Wanted: a lid for the channel in an end cap where the cylinder's strips are anchored. It keeps dirt out and must come off with a small screwdriver, without loose hardware.

Heights are from the seat on which it lies, lengths from the cap's inner face.
- Seat: 15.2 wide and 23 long. The cap's top is about 1 higher.
- At the inner end, over the first 1.3, the seat drops by 2.5.
- In the cap's outer face is a recess 12.2 wide that goes down to -9.1. Its wall is at 21.2. At -8.2 the wall has a notch 7 wide, 1 high and 0.7 deep, and just below it a slot for the screwdriver.
- A metal plate under the seat has a 3 mm hole at 11, 2.5 deep.

No load but fingers and tools; -30 to +80 °C, oil mist. 12,000 a year.

A snap, a peg and a thin plate in one piece call for injection moulding, and polyamide stands both the flexing and the oil.

The plate is 23 x 15 x 1.1, with a leg at the inner end that fills the 2.5 step. At the outer end a tab 12 wide and 1.1 thick reaches down 8.9. It sits 0.5 inside the cap's outer face, so it isn't knocked off.

The tab's barb is 5 wide and catches 0.5 in the notch. To snap in, the tab bends 0.5 over about 8 mm, a strain of 1.5 x 1.1 x 0.5 / 8² = 1.3 per cent, which polyamide takes repeatedly.

The peg is 3.08 across, a light press in the plate's hole, and 2.2 long. It is cored out to 1.8, so that it gives a little and leaves no sink mark above. A panel 0.2 deep is sunk into the top.

The model, in CadQuery:

```python
"""Retainer cover. Here heights count from the axis of the cylinder's bore, so the seat lies at z = 19.1. The cap's inner face is at x = 0, its outer face at x = -23."""

import math
import cadquery as cq

SLIP, LEAD = 0.1, 0.4
CAP_T = 23
CORE_DRAFT = 3
PRESS = 0.04
TOP = 16.5
RETAINER_Z = TOP + SLIP
RETAINER_TOP = 19.1
RETAINER_X = -11
PEG_D = 3
PEG_L = 2.2
PEG_CORE = 1.8
CLIP_W, CLIP_T, CLIP_Z = 15, 1.1, RETAINER_TOP
CLIP_TAB_W, CLIP_TAB_SUNK, CLIP_TAB_Z = 12, 0.5, 10.2
TAB_WALL = CLIP_TAB_SUNK + CLIP_T + 2 * SLIP - CAP_T
BARB_W = 5
BARB_TOP = 11.15
CATCH = 0.5
PANEL_L, PANEL_W, PANEL_DEPTH = 19, 10, 0.2
MOULD_DRAFT = 0.6


def slope(degrees):
    return math.tan(math.radians(degrees))


def cored(at, along, d, depth, draft=CORE_DRAFT):
    """The room of a core pin: d at its mouth, with draft and a rounded tip."""
    pin = cq.Solid.makeCone(
        d / 2, d / 2 - depth * slope(draft), depth, cq.Vector(*at), cq.Vector(*along)
    )
    return cq.Workplane(obj=pin).edges(cq.selectors.RadiusNthSelector(0)).fillet(0.8)


clip = (
    cq.Workplane("XY", origin=(-CAP_T / 2, 0, CLIP_Z))
    .rect(CAP_T, CLIP_W)
    .extrude(CLIP_T)
)
lip = (
    cq.Workplane("XY", origin=(-CLIP_T / 2, 0, CLIP_Z))
    .rect(CLIP_T, CLIP_W)
    .extrude(RETAINER_Z - CLIP_Z)
)
tab = (
    cq.Workplane("XY", origin=(-CAP_T + CLIP_TAB_SUNK + CLIP_T / 2, 0, CLIP_Z))
    .rect(CLIP_T, CLIP_TAB_W)
    .extrude(CLIP_TAB_Z - CLIP_Z, taper=MOULD_DRAFT)
)

# The tab's barb snaps into a notch of the cap
root, tip = TAB_WALL - LEAD, TAB_WALL + CATCH
barb = (
    cq.Workplane("XZ")
    .polyline([(root, CLIP_TAB_Z), (tip, BARB_TOP - SLIP), (tip, BARB_TOP), (root, BARB_TOP)])
    .close()
    .extrude(BARB_W / 2, both=True)
)

peg = (
    cq.Workplane("XY", origin=(RETAINER_X, 0, CLIP_Z))
    .circle(PEG_D / 2 + PRESS)
    .extrude(-PEG_L)
    .faces("<Z")
    .chamfer(0.3)
)
panel = (
    cq.Workplane("XY", origin=(-CAP_T / 2, 0, CLIP_Z + CLIP_T))
    .rect(PANEL_L, PANEL_W)
    .extrude(-PANEL_DEPTH)
)

result = (
    clip.union(lip)
    .union(tab)
    .union(barb)
    .union(peg)
    .cut(cored((RETAINER_X, 0, CLIP_Z - PEG_L), (0, 0, 1), PEG_CORE, PEG_L, MOULD_DRAFT))
    .cut(panel)
)
```
